- Drives one wheel of a panel-cleaning robot and passes torque on. One sits at each end of the robot; the upper one meets the motor.
- Datum: the end plate's inner face, outward positive.
- Two 6001 bearings (12 x 28 x 8) from -16 to -8 and from 8 to 16.
- Wheel hub, 12 mm bore with keyway, from -38 to -18. Belt pulley, same bore, from 18 to 44; its belt runs at 34.5, on a pitch radius of 23.9 mm. Spacers 2 mm thick stand between these and the bearings.
- A sleeve centred at -75 joins the axle to a 12 mm line shaft, whose end stands at -76.
- At the upper end, a jaw coupling's hub sits from 48 to 63, bore 12 with keyway.
- All keyways take 4 mm parallel keys. Wheel and pulley must come off for service.
- Torque 10.8 N m peak; wheel load up to 173 N at -28; 50 rpm.
- Dust, dew, -20 to 60 C. 600 a year.

Every bore is 12 mm, so the axle is a 12 mm shaft with one collar. The collar, 15 mm across, fills the space between the bearings and locates both inner rings. It is turned from each end in 303 stainless, which cuts well and needs no coating under sliding hubs.

The bearing seats are 12.01 mm for a light press. The rest is 11.98 mm, so hubs slide on by hand. Wheel and pulley are each held by a circlip with 0.2 mm of end play.

Four seats for 14 mm keys lie in one line, so they are milled in one clamping. Counting only the 9.5 mm round left under a keyseat, 10.8 N m gives 64 MPa in shear. The wheel adds 173 x 16 / 170 = 16 MPa in bending. At the other bearing the belt bends the axle more: if it alone took the whole 10.8 N m, it would pull with 10800 / 23.9 = 452 N, and 452 x 22.5 / 170 = 60 MPa. With the 64 MPa in shear that makes an equivalent stress of 126 MPa, below the 190 MPa or so at which 303 yields.

The axle runs from -74 to 63 mm, which leaves 2 mm to the line shaft. The lower end does not need the coupling's seat, but one part for both ends saves a second set-up.

The model, in CadQuery:

```python
"""Drive axle."""

import cadquery as cq
from math import pi, tan

PLATE = 10
WEB_W = 20
B6001 = (12, 28, 8)
SHAFT = 12
SLIP = 0.02
TIGHT = 0.01
LEAD = 0.5
KEY_W = 4
KEY_L = 14
KEY_SUNK = 2.5
CENTRE = (1.5 * tan(pi / 6), 1.5)  # radius and depth of a 60 degree centre hole
CIRCLIP_GROOVE = {10: 9.6, 12: 11.5}
GROOVE_W = 1.1
FLANGE_T = 6
HOUSING_END = PLATE + FLANGE_T
AXLE_COLLAR = 15
SPACER_L = 2
HUB_U = HOUSING_END + SPACER_L
WHEEL_U = -HUB_U - WEB_W / 2
PULLEY_HUB, PULLEY_FACE, PULLEY_FLANGE = 7, 17, 1
PULLEY_L = PULLEY_HUB + PULLEY_FACE + 2 * PULLEY_FLANGE
COUPLING_HUB = 15
COUPLING_U = 48
DRIVE_END = COUPLING_U + COUPLING_HUB
COUPLING_KEY = 6.5  # middle of the key from the hub's back
SLEEVE_U = -75
SLEEVE_KEY = 10
SHAFT_GAP = 2
END_PLAY = 0.2


def spun(points):
    """Revolves a profile of (radius, z) about z."""
    return cq.Workplane("XZ").polyline(points).close().revolve(360, (0, 0, 0), (0, 1, 0))


def keyseats(zs, length=KEY_L):
    """Seats for parallel keys in a 12 mm shaft along z, facing +y."""
    floor = SHAFT / 2 - KEY_SUNK
    return (
        cq.Workplane("XZ", origin=(0, floor, 0))
        .pushPoints([(0, z) for z in zs])
        .slot2D(length, KEY_W, 90)
        .extrude(-(SHAFT - floor))
    )


def circlip_groove(d, z, way):
    """Groove whose near flank is at z."""
    r = CIRCLIP_GROOVE[d] / 2
    return spun([(r, z), (d, z), (d, z + way * GROOVE_W), (r, z + way * GROOVE_W)])


def axle_profile(z0, z1):
    r, seat, collar, inner = (SHAFT - SLIP) / 2, (SHAFT + TIGHT) / 2, AXLE_COLLAR / 2, HOUSING_END - B6001[2]
    return [(0, z0 + CENTRE[1]), (CENTRE[0], z0), (r - LEAD, z0), (r, z0 + LEAD), (r, -HUB_U), (seat, -HOUSING_END), (seat, -inner), (collar, -inner),
            (collar, inner), (seat, inner), (seat, HOUSING_END), (r, HUB_U), (r, z1 - LEAD), (r - LEAD, z1), (CENTRE[0], z1), (0, z1 - CENTRE[1])]


WHEEL_CLIP_U, PULLEY_CLIP_U = -HUB_U - WEB_W - END_PLAY, HUB_U + PULLEY_L + END_PLAY
STUB_KEYS = (WHEEL_U, HUB_U + PULLEY_L / 2)
DRIVE_ENDS, DRIVE_KEYS = (SLEEVE_U + SHAFT_GAP / 2, DRIVE_END), (*STUB_KEYS, SLEEVE_U + SLEEVE_KEY, COUPLING_U + COUPLING_KEY)
ends = DRIVE_ENDS
keys = DRIVE_KEYS

shaft = (
    spun(axle_profile(*ends))
    .cut(circlip_groove(SHAFT, WHEEL_CLIP_U, -1))
    .cut(circlip_groove(SHAFT, PULLEY_CLIP_U, 1))
    .cut(keyseats(keys))
)

result = shaft
```
